The driven wheels of an indoor robot need a tread that grips sealed concrete and cannot work loose when the robot turns on the spot.

- The iron core is 144 mm in diameter and 40 mm wide. A central rib round it is 148 mm in diameter and 12 mm wide, with twelve radial blind holes in its crest, 8 mm in diameter and 5 mm deep to the full bore.
- The finished wheel is 160 mm in diameter. The robot's speed and height depend on it.
- The neighbouring structure leaves 3 mm beside the wheel's inner face.
- It carries about 1,000 N, and turns at up to 150 rpm.
- Peak drive torque is 60 N·m; sideways scrub occurs in every turn.
- The core can go into a mould. 400 are wanted each year.

Grip, wear and a lasting hold on the core all point to polyurethane moulded in place. TPU is injected round the core, so it fills the rib's flanks and holes with no fitting gap.

The tread is 8 mm thick, and 6 mm over the rib. The rib blocks sideways creep in scrub. The twelve pegs that form in its holes hold the tread against torque: 60 N·m at a radius of 74 mm is 811 N, or 68 N a peg, about 1.3 MPa in shear.

The tread is as wide as the core, 40 mm, and so keeps the gap beside it. Its face is crowned by 1 mm, from 160 mm in diameter at the middle to 158 mm toward the edges. This eases turning on the spot. It also lets the mould part on the crown, with both halves drawing off sideways. Rounded shoulders of 1.5 mm keep the edges from tearing.

The model, in CadQuery:

```python
"""Tyre."""

import cadquery as cq

WHEEL_D = 160
WHEEL_W = 40
TREAD = 8
TYRE_RIB, TYRE_PEGS, TYRE_PEG = (148, 12), 12, (8, 5)  # diameter and width; count; diameter and depth


def tyre_pegs():
    """Blind holes round the core's rib, which the tread fills."""
    (d, deep), r = TYRE_PEG, TYRE_RIB[0] / 2
    peg = (
        cq.Workplane("XY")
        .polyline([(-deep - 0.3 * d, 0), (-deep, d / 2), (0, d / 2), (0, 0)])
        .close()
        .revolve(360, (0, 0, 0), (1, 0, 0))
    )
    return (
        cq.Workplane("XY")
        .polarArray(r, 180 / TYRE_PEGS, 360, TYRE_PEGS)
        .eachpoint(lambda loc: peg.val().moved(loc))
    )


r, half = WHEEL_D / 2, WHEEL_W / 2
section = (
    cq.Sketch()
    .segment((r - 1, -half), (r - TREAD, -half))
    .segment((r - TREAD, -half), (r - TREAD, half))
    .segment((r - TREAD, half), (r - 1, half))
    .arc((r - 1, half), (r, 0), (r - 1, -half))
    .assemble()
    .vertices(">X")
    .fillet(1.5)
    .reset()
)
tyre = (
    cq.Workplane("XZ")
    .placeSketch(section)
    .revolve(360, (0, 0, 0), (0, 1, 0))
    .cut(cq.Workplane("XY").cylinder(TYRE_RIB[1], TYRE_RIB[0] / 2))
    .union(tyre_pegs())
)

result = tyre
```
